An ice cream kiosk needs a washable floor under its cup handler, 200 a year. Measure from the inner face of the left frame upright and the rear face of the front frame ring: the right upright is 800 mm away, and a cross rail closes the space 358.5 mm back. Two level rails carry the floor, at 0 to 40 and 213.5 to 253.5 mm back. The handler's beam stands on it, held by four M6 bolts at 40, 280, 520 and 760 mm across and 233.5 mm back. A loose drip trough also rests on it, and the trough's 20 mm drain tube passes down at 150 mm across and 98.5 mm back. The sheet walls of the food space stand on its left, rear and right edges and are welded to it. Milk, sauce and wash water reach it daily.

Milk and daily washing call for stainless steel. Two rails carry the floor and leave only 173.5 mm between them, so 1 mm sheet is enough, and the beam's bolts clamp it straight onto the rear rail. The strip behind that rail hangs free for 105 mm, but the wall on its edge stiffens it.

The piece is a flat laser-cut blank of 797 × 358 mm. It lies against the left upright and leaves 3 mm on the right, so that it slides in between uprights that a welded frame never sets exactly. The bolt holes are 6.6 mm. The drain hole is 24 mm, which leaves 2 mm round the tube, and the trough lifts out without catching.

CAD program (CadQuery, mm):

```python
"""Liner floor.

x runs to the right from the middle between the uprights, 400 from the left one's inner face; y runs back from the door's face,
51.5 ahead of the front ring's rear face; z runs up from the ground.
"""

import cadquery as cq

CLEAR = {3: 3.4, 4: 4.5, 5: 5.5, 6: 6.6, 8: 9}  # clearance holes by thread


def spaced(middle, pitch, count):
    return [middle + (k - (count - 1) / 2) * pitch for k in range(count)]


LINER = 1
DOOR, SEAM = 47, 3
BODY_Y = DOOR + SEAM
BAY = 400  # half the clear width between the uprights
DECK = 655
FLOOR_Z = DECK + LINER
LINER_X, LINER_Y = (-BAY, BAY - 3), 410  # the liner lies against the left uprights and leaves room on the right
BEAM_RAIL_Y = 285
DRAIN_AT, DRAIN_D = (-250, 150), 20

BEAM_BOLTS = [(x, BEAM_RAIL_Y) for x in spaced(0, 240, 4)]

plate = (
    cq.Workplane("XY", origin=(LINER_X[0], BODY_Y + 2, DECK))
    .box(LINER_X[1] - LINER_X[0], LINER_Y - (BODY_Y + 2), LINER, centered=False)
    .copyWorkplane(cq.Workplane("XY", origin=(0, 0, FLOOR_Z)))
    .pushPoints(BEAM_BOLTS)
    .hole(CLEAR[6])
    .pushPoints([DRAIN_AT])
    .hole(DRAIN_D + 4)
)

result = plate
```
